Please design the corner piece that joins two slotted beams at a right angle in a small robot frame. Both beams are 20 mm high with a 6 mm slot along the middle of each side. The piece sits in the inside corner and must not stand above or below the beams. Each joint gets two, one on either side of the beam that ends there.

One M3 screw goes into each beam's slot, 12 mm from the corner, into a sliding nut. The screw's head is 5.7 mm across, and a hex key must reach it from inside the corner. Keep within 21 mm of the corner along each beam, because a shoulder unit starts there.

A joint sees up to 2.8 N m from an arm's drive, in either direction, and at most 38 N m when a hand pushes an arm's end. It must stay square. The room is dry. We use 120 a year.

An open angle would flex at its corner when the drive reverses, so two cheeks tie the legs together. The piece is a quarter disc of 20 mm radius and 19 mm high, which stays inside the 20 mm beams.

Legs are 3 mm thick and cheeks 2 mm. That leaves a pocket 15 mm wide, enough for the 5.7 mm heads and a key. Each 3.4 mm hole is 12 mm from the corner, so a head clears the opposite leg by about 6 mm. With sliding nuts 10 mm long, a joint would miss the hand's 38 N m. The push opens one piece, whose screw is 12 mm from the corner, and closes the other, whose screw is 8 mm from the leg's end, so each nut is pulled with 38 / 0.020 = 1.9 kN. The slot's lips are 1.8 mm thick and would bend under such nuts at about 1.3 kN, which is 26 N m at the joint. So the frame's designer is asked for steel nuts 18 mm long at these pieces, which raises that to 47 N m and keeps them within 21 mm of the corner. The screws are tightened to 1.3 N m, which clamps with about 2.2 kN. Whether the screws then hold the hand's 38 N m is to be tested.

It is milled from 6061-T6 plate: the quadrant first, then the pocket from its open back. The pocket's corners have a 3.2 mm radius for the cutter. The hole in the upright leg is drilled in a jig, since the mill can't reach it from those sides. At 120 a year an extrusion die or a casting pattern isn't worth buying.

The part in OpenSCAD (millimetres):

```openscad
// Corner bracket.

$fn = 96;

CLEAR_M3 = 3.4;
// screwed into sliding nuts 18 long, at 1.3 N m
BRACKET = 20;
BRACKET_H = 19;
BRACKET_LEG = 3;
BRACKET_CHEEK = 2;
BRACKET_HOLE = 12;
BRACKET_BLEND = 3.2;  // round corners in the pocket
eps = 0.01;

// The room between the cheeks, open toward +x.
module bracket_pocket() {
    width = BRACKET_H - 2 * BRACKET_CHEEK;
    translate([BRACKET_LEG, -width / 2])
        offset(r = BRACKET_BLEND) offset(delta = -BRACKET_BLEND)
            square([BRACKET + 2 * BRACKET_BLEND, width]);
}

module screw_hole() {
    translate([0, 0, -eps])
        cylinder(d = CLEAR_M3, h = BRACKET_LEG + 2 * eps);
}

module bracket() {
    difference() {
        linear_extrude(BRACKET_H, center = true)
            intersection() {
                circle(BRACKET);
                square(BRACKET);
            }
        translate([BRACKET_LEG, 0, 0])
            rotate([90, 0, 90])
                linear_extrude(BRACKET)
                    bracket_pocket();
        translate([BRACKET_HOLE, 0, 0]) rotate([-90, 0, 0]) screw_hole();
        translate([0, BRACKET_HOLE, 0]) rotate([0, 90, 0]) screw_hole();
    }
}

bracket();
```
